Behind a gearhead's housing, a servo must be held on the axis of a ring gear and grease kept in. From the housing's rear face, the ring gear stands out 3.5 mm with a Ø107.97 pilot, and six M5 threads lie on Ø116; round the pilot, the housing has a cavity for sealant, 0.9 mm wide. The servo has a shaft seal, a Ø80 pilot, four M6 on Ø100 and a gasket 1 mm thick under its flange; it may seat up to 25 mm back. Inside turns a Ø36 shaft clamp that ends 13 mm back, and whose M4 screw lies 8.5 mm back and 13.5 mm beside the axis. A fitter must reach it with a key from the side. The part must pass a Ø125 bore. It carries 3.5 Nm and the servo; build 600 a year.

Centring decides this part. The bore for the ring gear and the Ø80 bore for the servo are turned in one holding, so that little error reaches the motor shaft. The load is light, so the part is 6061-T6 aluminium, turned from tube.

It is 17.5 mm long behind the housing and Ø124.5 outside. The M5 heads on Ø116 need Ø10 pockets, which break out through the rim. A 0.5 mm lip round the front bore enters the sealant cavity and pushes the excess out. At the rear, the gasket lies in a Ø90 seat, 0.8 mm deep, so 0.2 mm stands proud for the servo to squeeze.

A cross hole, in line with the clamp screw, lets the key in. It is threaded M6 below its mouth, so that a sunk plug, coated with thread sealant, can close it and keep the grease in.

The part in build123d (millimetres):

```python
"""Motor adapter. z runs toward the servo, and the housing's rear face lies at z = 56.5."""

import math
from build123d import *

C02, C03, C05, C1 = [("chamfer", size) for size in (0.2, 0.3, 0.5, 1)]
R04, R1, R15, R2 = [("radius", size) for size in (0.4, 1, 1.5, 2)]
PITCH = {2.5: 0.45, 4: 0.7, 5: 0.8, 6: 1.0}  # ISO metric coarse
CLEARANCE = {2.5: 2.9, 4: 4.5, 5: 5.5, 6: 6.6}
DRILL_POINT = 140
SPLIT_Z = 56.5
LENGTH = 74
GEAR_D = 108
CLAMP_X, CLAMP_Z, KEY_M = 13.5, 65, 6
KEY_MOUTH_DEPTH = 6
KEY_TAP_DEPTH = 15
ADAPTER_D, ADAPTER_CHAMFER = 124.5, 4.5
ADAPTER_SCREWS, ADAPTER_SCREW_START, ADAPTER_PCD, ADAPTER_SCREW_M = 6, 30, 116, 5
ADAPTER_SCREW_Z, ADAPTER_POCKET_D = 68, 10
ADAPTER_RECESS_Z = 60.3
ADAPTER_BORE = 83
LIP_H = 0.5
MOTOR_PILOT_D, MOTOR_PILOT_Z = 80, 70
MOTOR_HOLES, MOTOR_HOLE_START, MOTOR_PCD, MOTOR_M, MOTOR_TAP_DEPTH = 4, 45, 100, 6, 9
GASKET_SEAT_D = 90
GASKET_SEAT_DEPTH = 0.8
ADAPTER_OUTSIDE = [(GEAR_D + 0.6, SPLIT_Z - LIP_H), (GEAR_D + 0.6 + 2 * LIP_H, SPLIT_Z), (ADAPTER_D, SPLIT_Z, C05), (ADAPTER_D, LENGTH, ("chamfer", ADAPTER_CHAMFER))]
ADAPTER_FRONT_BORE = [(GEAR_D, SPLIT_Z - LIP_H), (GEAR_D, ADAPTER_RECESS_Z, R04), (ADAPTER_BORE, ADAPTER_RECESS_Z, C05),
                      (ADAPTER_BORE, MOTOR_PILOT_Z, R04), (MOTOR_PILOT_D, MOTOR_PILOT_Z, C03)]
ADAPTER_REAR_BORE = [(MOTOR_PILOT_D, LENGTH - GASKET_SEAT_DEPTH, C03), (GASKET_SEAT_D, LENGTH - GASKET_SEAT_DEPTH, R04), (GASKET_SEAT_D, LENGTH)]


def section(outside, inside=()):
    """The half section of a turned piece, from its outer and inner outline. Without an inner one it is solid."""
    corners = [*outside, *reversed(inside or [(0, outside[0][1]), (0, outside[-1][1])])]
    with BuildSketch(Plane.XZ) as half:
        Polygon(*[(d / 2, z) for d, z, *_ in corners], align=None)
        for d, z, (kind, size) in [corner for corner in corners if len(corner) == 3]:
            vertex = half.vertices().sort_by_distance((d / 2, z, 0))[0]
            chamfer(vertex, size) if kind == "chamfer" else fillet(vertex, size)
    return half.sketch


def spaced(count, start=0):
    return [start + 360 * k / count for k in range(count)]


def on_circle(pcd, angles):
    return [(pcd / 2 * math.cos(math.radians(a)), pcd / 2 * math.sin(math.radians(a))) for a in angles]


def drill_depth(m, tap_depth):
    """A blind tapped hole is drilled 1.6 pitches deeper than its thread."""
    return round(tap_depth + 1.6 * PITCH[m], 1)


def plain_hole(d, depth):
    """A flat-bottomed hole from z = 0 down, as a body to take away."""
    with BuildPart(mode=Mode.PRIVATE) as hole:
        Cylinder(d / 2, depth, align=(Align.CENTER, Align.CENTER, Align.MAX))
    return hole.part


def drilled_hole(d, depth):
    """The same with a drill's point below it."""
    tip = d / 2 / math.tan(math.radians(DRILL_POINT / 2))
    with BuildPart(mode=Mode.PRIVATE) as hole:
        revolve(section([(d, -depth), (d, 0)], [(0, -depth - tip), (0, 0)]), Axis.Z)
    return hole.part


def tapped_hole(m, depth):
    return plain_hole(m, depth) + drilled_hole(m - PITCH[m], drill_depth(m, depth))


def from_rear(z, places):
    return [Pos(x, y, z) for x, y in places]


ADAPTER_SCREW_PLACES = on_circle(ADAPTER_PCD, spaced(ADAPTER_SCREWS, ADAPTER_SCREW_START))
MOTOR_PLACES = on_circle(MOTOR_PCD, spaced(MOTOR_HOLES, MOTOR_HOLE_START))
KEY_WAY = Pos(CLAMP_X, -ADAPTER_D / 2, CLAMP_Z) * Rot(90, 0, 0)

with BuildPart() as adapter:
    revolve(section(ADAPTER_OUTSIDE, ADAPTER_FRONT_BORE + ADAPTER_REAR_BORE), Axis.Z)
    with Locations(from_rear(LENGTH, ADAPTER_SCREW_PLACES)):
        CounterBoreHole(CLEARANCE[ADAPTER_SCREW_M] / 2, ADAPTER_POCKET_D / 2, LENGTH - ADAPTER_SCREW_Z)
    with Locations(from_rear(LENGTH, MOTOR_PLACES)):
        add(tapped_hole(MOTOR_M, MOTOR_TAP_DEPTH), mode=Mode.SUBTRACT)
    # the hexagon key reaches the clamp screw through this hole
    with Locations(KEY_WAY):
        add(plain_hole(CLEARANCE[KEY_M], KEY_MOUTH_DEPTH), mode=Mode.SUBTRACT)
        add(plain_hole(KEY_M, KEY_TAP_DEPTH), mode=Mode.SUBTRACT)
        add(plain_hole(KEY_M - PITCH[KEY_M], ADAPTER_D / 2), mode=Mode.SUBTRACT)

result = adapter.part
```
